- Ties the two side walls of a mower at the nose and carries its batteries.
- Datum: x rearward, y from the middle, z above ground.
- Walls: inner faces at y ±267, 3 mm thick.
- Two batteries side by side, each 98 deep, 151 wide, 95 high and 4.4 kg, with 2 mm of fitted foam behind them.
- A strap over them ends in feet with M6 screws at x −316, y ±174.
- In front, the hood's lip and lamps reach back to x −397.
- Behind, above z 273, the hot engine comes forward to x −276 when the cutting deck is lowered.
- Side rails, 30 wide, lie along both walls from x −358 rearward, undersides at z 276.
- Corner plates, 3 thick with their tops at z 312, are welded to the back of the front wall from y ±160 out to the side walls.
- Lift cranks swing at y ±230 to ±236, front edge at x −327 up to z 290.
- Slopes of 40 degrees, jolts, rain.
- 400 a year.

A tie and a battery shelf are both needed in the same place, so one folded trough does both. It is 3 mm S235, cut by laser and folded twice.

Inside, the trough is 100 mm from front to back: 98 for a battery and 2 for the foam. The floor's top lies at z 276, so the side rails rest on it and can be welded to it. The rear wall rises to z 368, 3 mm short of the batteries' tops, and shields them from the engine.

The rear wall is 310 mm wide, enough for the 302 mm of batteries. The front wall slopes down beyond y ±160 and runs on to the side walls, where a tab at each end places it.

The floor is cut back in steps. Seats out to y ±185 take the strap's feet, and beyond them the floor stops at x −336, 9 mm ahead of the cranks.

The part in build123d (millimetres):

```python
"""Cross member. A trough that carries the batteries; its rear wall keeps the engine's heat off them."""

import math
from build123d import *

LEFT, RIGHT = -1, 1
SIDES = (LEFT, RIGHT)
PLATE = 3
CLINCH_M6_HOLE = 8.7
BODY_Y = 270  # outer face of a side plate
INSIDE_Y = BODY_Y - PLATE
TAB = 20
CROSS_X, CROSS_FLOOR, CROSS_TAB = (-395, -289), 273, (-375, 294)
CROSS_WALLS, CROSS_WALL_Y, CROSS_LAP_X = (340, 368), 155, -336  # tops of its front and rear wall; its floor laps under the rails
CORNER_TOP = 312
CORNER_Y = 160
STRAP_X = -316
STRAP_SCREW_Y = 174
STRAP_END = 185


def rounded(corners, bows=None):
    """A face through corners (u, v) or (u, v, radius). bows: a point on each edge that is an arc, by the edge's number."""
    with BuildSketch() as face:
        with BuildLine():
            for k, (a, b) in enumerate(zip(corners, corners[1:] + corners[:1])):
                if bows and k in bows:
                    ThreePointArc(a[:2], bows[k], b[:2])
                else:
                    Line(a[:2], b[:2])
        make_face()
        for radius in sorted({corner[2] for corner in corners if corner[2:] and corner[2]}):
            fillet([v for v in face.vertices() if any(c[2:] == (radius,) and math.dist(c[:2], (v.X, v.Y)) < 1e-4 for c in corners)], radius)
    return face.sketch


def folded(path, t, radius=None):
    """The section of a folded sheet. path runs along one face, and the metal lies to its left."""
    points = [Vector(*p) for p in path]
    ways = [(b - a).normalized() for a, b in zip(points, points[1:])]
    near, far, r = [], [], radius or t
    for k, p in enumerate(points):
        a, b = ways[max(k - 1, 0)], ways[min(k, len(ways) - 1)]
        q = p + Vector(-a.Y - b.Y, a.X + b.X) * (t / (1 + a.dot(b)))
        turn = a.cross(b).Z
        radii = (0, 0) if abs(turn) < 1e-6 else (r + t, r) if turn > 0 else (r, r + t)
        near.append((p.X, p.Y, radii[0]))
        far.append((q.X, q.Y, radii[1]))
    return rounded(near + far[::-1])


(front, rear), (front_top, rear_top) = CROSS_X, CROSS_WALLS
with BuildPart() as member:
    extrude(Plane.XZ * folded([(front, front_top), (front, CROSS_FLOOR), (rear, CROSS_FLOOR), (rear, rear_top)], PLATE), amount=CROSS_WALL_Y, both=True)
    extrude(Plane.XZ * folded([(front, front_top), (front, CROSS_FLOOR), (CROSS_LAP_X, CROSS_FLOOR)], PLATE), amount=INSIDE_Y, both=True)
    with Locations((CROSS_LAP_X, 0, CROSS_FLOOR)):  # seats for the strap's feet
        Box(rear - 3 * PLATE - CROSS_LAP_X, 2 * STRAP_END, PLATE, align=(Align.MIN, Align.CENTER, Align.MIN))
    for side in SIDES:
        extrude(Plane.YZ.offset(front) * rounded([(side * CORNER_Y, front_top), (side * INSIDE_Y, front_top), (side * INSIDE_Y, CORNER_TOP + PLATE)]), amount=PLATE, dir=(1, 0, 0), mode=Mode.SUBTRACT)
        with Locations((front + PLATE / 2, side * (INSIDE_Y + PLATE / 2), CROSS_TAB[1])):
            Box(PLATE, PLATE, TAB - 4)
    with Locations(*[(STRAP_X, side * STRAP_SCREW_Y) for side in SIDES]):
        Hole(CLINCH_M6_HOLE / 2)

result = member.part
```
